Behind the nose of a farm robot stand motor controllers that a mechanic must reach from the front. Two covers are needed per robot, one left and one right of a middle panel. Each has four M5 threads behind it in a rectangle 397 mm wide and 149 mm high, the lower pair in a beam and the upper pair in a cross tube. From the lower thread nearest the robot's middle as datum, the middle panel ends 30.5 mm toward the middle, the nose ends 427 mm outward, and the panel above begins 160 mm up. The beam reaches 40 mm below the threads. Leaves, stones and rain strike the front. Ten covers a year.

Left and right openings mirror each other, so I make the cover symmetrical and one piece fits both sides. It is a flat sheet of 456 x 169.5 mm, with its four 5.5 mm holes centred sideways. That leaves a 1 mm seam to the middle panel and 0.5 mm to the one above.

Beam and cross tube back up the long edges, so 2 mm of 5052 aluminium without folds is stiff enough; it weighs 0.4 kg. The lower edge runs 10 mm below the screws, still on the beam, and closes the gap against spray. Four ordinary screws free it, and nothing else has to come off.

It is cut by laser, which needs no tooling for ten a year, and powder-coated grey, since the front takes the most scratches and dirt.

The part in build123d (millimetres):

```python
"""Outer panel. Its origin is the middle of its lower edge, on the front face, and not the brief's thread; y runs to the rear and z up."""

from build123d import *

X, Y, Z = Vector(1, 0, 0), Vector(0, 1, 0), Vector(0, 0, 1)
SIDES = (-1, 1)
BEAM_Z = 519
NOSE_X = 672  # half the nose
SKIN = 2
WHITE_UNDER = 530
GREY_UNDER, SEAM_X, SEAM = 360, 215, 1
GREY_INSET, GREY_LOW_Z = 30, 370
GREY_SCREWS = [s * x for s in SIDES for x in (SEAM_X - GREY_INSET, SEAM_X + GREY_INSET, NOSE_X - GREY_INSET)]
CLEAR = {3: 3.4, 4: 4.5, 5: 5.5, 6: 6.6, 8: 9, 10: 11, 12: 13.5, 16: 17}
UP = (Align.CENTER, Align.CENTER, Align.MIN)


def at(point, way=Z, across=None):
    """A place whose z points that way, and whose x across."""
    return Plane(Vector(point), x_dir=across or (Y if abs(Vector(way).X) > 0.9 else X), z_dir=way).location


def holes(points, way, d, depth, sunk=0):
    """Holes that start at the points and run that way; sunk: countersunk for that ISO 10642 screw."""
    with Locations(*[at(p, way) for p in points]):
        Cylinder(d / 2, depth, align=UP, mode=Mode.SUBTRACT)
        if sunk:
            Cone(1.12 * sunk, d / 2, 1.12 * sunk - d / 2, align=UP, mode=Mode.SUBTRACT)


def outline(points, plane=Plane.XY, radius=0):
    """A polygon; a third number in a point is that corner's own radius."""
    flat = [p[:2] for p in points]
    turning = sum(a[0] * b[1] - a[1] * b[0] for a, b in zip(flat, flat[1:] + flat[:1]))
    with BuildSketch(plane) as shape:
        Polygon(*(flat if turning > 0 else flat[::-1]), align=None)
        for p in points:
            if r := p[2] if len(p) > 2 else radius:
                fillet(shape.vertices().sort_by_distance((*p[:2], 0))[0], r)
    return shape.sketch


def skin(points, screws, datum):
    """A flat skin with its screw holes, its origin at the point passed as datum."""
    with BuildPart() as sheet:
        extrude(outline([(p[0] - datum[0], p[1] - datum[1], *p[2:]) for p in points], Plane.XZ, radius=2), amount=-SKIN)
        holes([(x - datum[0], 0, z - datum[1]) for x, z in screws], Y, CLEAR[5], SKIN)
    return sheet.part


GREY_HOLES = [(x, z) for x in GREY_SCREWS for z in (GREY_LOW_Z, BEAM_Z)]
GREY_SIDE_X = (SEAM_X + NOSE_X) / 2
left = SEAM_X + SEAM / 2
right = NOSE_X - SEAM / 2
middle = GREY_SIDE_X

top = WHITE_UNDER - SEAM / 2

result = skin([(left, GREY_UNDER), (right, GREY_UNDER), (right, top), (left, top)], [p for p in GREY_HOLES if left < p[0] < right], (middle, GREY_UNDER))
```
